We need a corner fitting for the flooded pipe frame of a teaching ROV, 100,000 a year, one design for every corner.

It joins two PVC pipes at 90 degrees. They are 21.34 mm outside, ±0.1, with a 2.77 mm wall. Taking the crossing of their axes as datum, each pipe's end stops at 12.7 mm, and the next fitting's face may stand at 31.75 mm.

Pupils push the joints together without cement, tap them home with a mallet and must be able to undo them. A joint sees up to 20 N of pull and 0.04 N m of twist. Each corner must be open to the pool, so that air or water can pass there as the frame floods and drains. It lives in chlorinated water up to 28 °C. We hold ±0.05 mm on a bore, and any mould of ours takes straight-drawing cores only.

Friction alone has to hold, so each socket tapers from 21.44 mm at the mouth to 21.13 mm at the bottom. A nominal pipe wedges over the last 12 mm. With the bottom moulded at its widest, 21.18 mm, the thinnest pipe is still 0.06 mm oversize. That worst pair should be pull-tested against the 20 N.

The fitting is injection moulded in PVC, the same material as the pipes. Two straight side cores meet on the mitre. The passage is therefore round on the outside of the bend but sharp in the inner corner, so that each core can draw. At 19 by 20 mm it leaves a ledge that stops the pipe.

The outside is 27.5 mm across, which leaves 3 mm of wall just inside the mouth. A 6.35 mm hole is drilled through the outer corner, nearly in line with one socket, to vent or drain. One leg carries a low raised pad with a shallow oval in it.

The part in CadQuery (millimetres):

```python
"""Elbow."""

import math
import cadquery as cq

PIPE_WALL = 2.77
HOLE_D = 6.35  # drain hole
FITTING_D = 27.5
FACE = 31.75  # centre to face
STOP = 12.7  # centre to pipe stop
SOCKET_MOUTH_D = 21.44
SOCKET_BOTTOM_D = 21.13
SOCKET_LEAD = 0.7
FITTING_EDGE = 0.5
BEND_R = FITTING_D / 2 + 0.5  # of the elbow's centre line
BEND_BORE = 20
BEND_NARROWS, BEND_CREST = 0.9, 1.5  # toward the mitre the passage gets lower, and its crest moves inward
BEND_LEDGE = 1  # wider pipe stop on the inside of the bend
PAD_L, PAD_W, PAD_H, PAD_AT = 15, 7, 0.8, 22.5  # raised pad on one leg of the elbow
DIMPLE_L, DIMPLE_W, DIMPLE_H, DIMPLE_AT, DIMPLE_DRAFT = 6, 3, 0.3, 25.5, 30  # shallow oval in that pad, toward the mouth
SEAM_W, SEAM_H = 0.6, 0.15  # mould seams on both sides of the elbow's other leg
DRAIN_ANGLE = 20  # from the padded leg's line, round the outer corner
DRAFT = 1  # degrees, on moulded faces
UP = cq.Vector(0, 0, 1)


def tan(degrees):
    return math.tan(math.radians(degrees))


def socket():
    """The room for a pipe's end, along +X."""
    return (
        cq.Workplane("XY")
        .polyline([
            (STOP, 0),
            (FACE, 0),
            (FACE, SOCKET_MOUTH_D / 2 + SOCKET_LEAD),
            (FACE - SOCKET_LEAD, SOCKET_MOUTH_D / 2),
            (STOP, SOCKET_BOTTOM_D / 2),
        ])
        .close()
        .revolve(360, (0, 0, 0), (1, 0, 0))
    )


def seams(start):
    """The fine ridges where the cavity's inserts meet, on both sides of a leg along +Y."""
    r = FITTING_D / 2
    ridges = cq.Workplane("XZ", origin=(0, start, 0))
    for side in (1, -1):
        ridges = ridges.polyline([
            (-side * SEAM_W, side * (r - SEAM_H)),
            (side * SEAM_W, side * (r - SEAM_H)),
            (0, side * (r + SEAM_H)),
        ]).close()
    return ridges.extrude(start + FITTING_EDGE - FACE)


def elbow_body():
    """The elbow's outside, with legs along +X and +Y."""
    r = FITTING_D / 2
    top = r + PAD_H
    leg_x = cq.Workplane("YZ", origin=(BEND_R, 0, 0)).circle(r).extrude(FACE - BEND_R)
    leg_y = cq.Workplane("XZ", origin=(0, FACE, 0)).circle(r).extrude(FACE - BEND_R)
    pad = (
        cq.Workplane("XY", origin=(PAD_AT, 0, top))
        .placeSketch(cq.Sketch().rect(PAD_L, PAD_W).vertices().fillet(1))
        .extrude(-PIPE_WALL / 2 - PAD_H, taper=-5 * DRAFT)
    )
    dimple = (
        cq.Workplane("XY", origin=(DIMPLE_AT, 0, top))
        .slot2D(DIMPLE_L, DIMPLE_W)
        .extrude(-DIMPLE_H, taper=DIMPLE_DRAFT)
    )
    return (
        cq.Workplane("YZ", origin=(BEND_R, 0, 0))
        .circle(r)
        .revolve(90, (BEND_R, 0, 0), (BEND_R, -1, 0))
        .union(leg_x)
        .union(leg_y)
        .faces(">X or >Y")
        .edges()
        .chamfer(FITTING_EDGE)
        .union(pad)
        .cut(dimple)
        .union(seams(BEND_R))
    )


MITRE = (1, -1, 0)
OUTWARD = cq.Vector(-math.cos(math.radians(DRAIN_ANGLE)), -math.sin(math.radians(DRAIN_ANGLE)), 0)
DRAIN = cq.Plane(cq.Vector(BEND_R, BEND_R, 0) + OUTWARD * (BEND_R + FITTING_D / 2), UP, OUTWARD)


def elbow_room():
    """The socket along +X and its half of the bend: round outside, and sharp in the inner corner so that the core draws."""
    sections = []
    for share in (0, 1 / 3, 2 / 3, 1):
        corner = BEND_BORE / 2 - BEND_LEDGE - share * STOP * tan(DRAFT)
        turn = math.radians(45 * share)
        reach = STOP + BEND_BORE / 2
        inner = cq.Vector(STOP + share * (corner - STOP), corner, 0)
        outer = cq.Vector(STOP - reach * math.sin(turn), STOP - reach * math.cos(turn), 0)
        across, high = (inner - outer).Length, BEND_BORE / 2 - share * BEND_NARROWS
        deep = across * ((BEND_BORE - BEND_LEDGE) / 2 - share * BEND_CREST) / (inner - outer).y
        crest = inner + (outer - inner) * (deep / across)
        normal = (outer - inner).cross(UP)
        sections.append(cq.Wire.assembleEdges([
            cq.Edge.makeEllipse(high, deep, crest, normal, UP, 0, 180),
            cq.Edge.makeEllipse(high, across - deep, crest, normal, UP, 180, 360),
        ]))
    return cq.Workplane(obj=cq.Solid.makeLoft(sections)).union(socket())


outside, room = elbow_body(), elbow_room()
drain = cq.Workplane(DRAIN).circle(HOLE_D / 2).extrude(-HOLE_D)

result = outside.cut(room).cut(room.mirror(MITRE)).cut(drain)
```
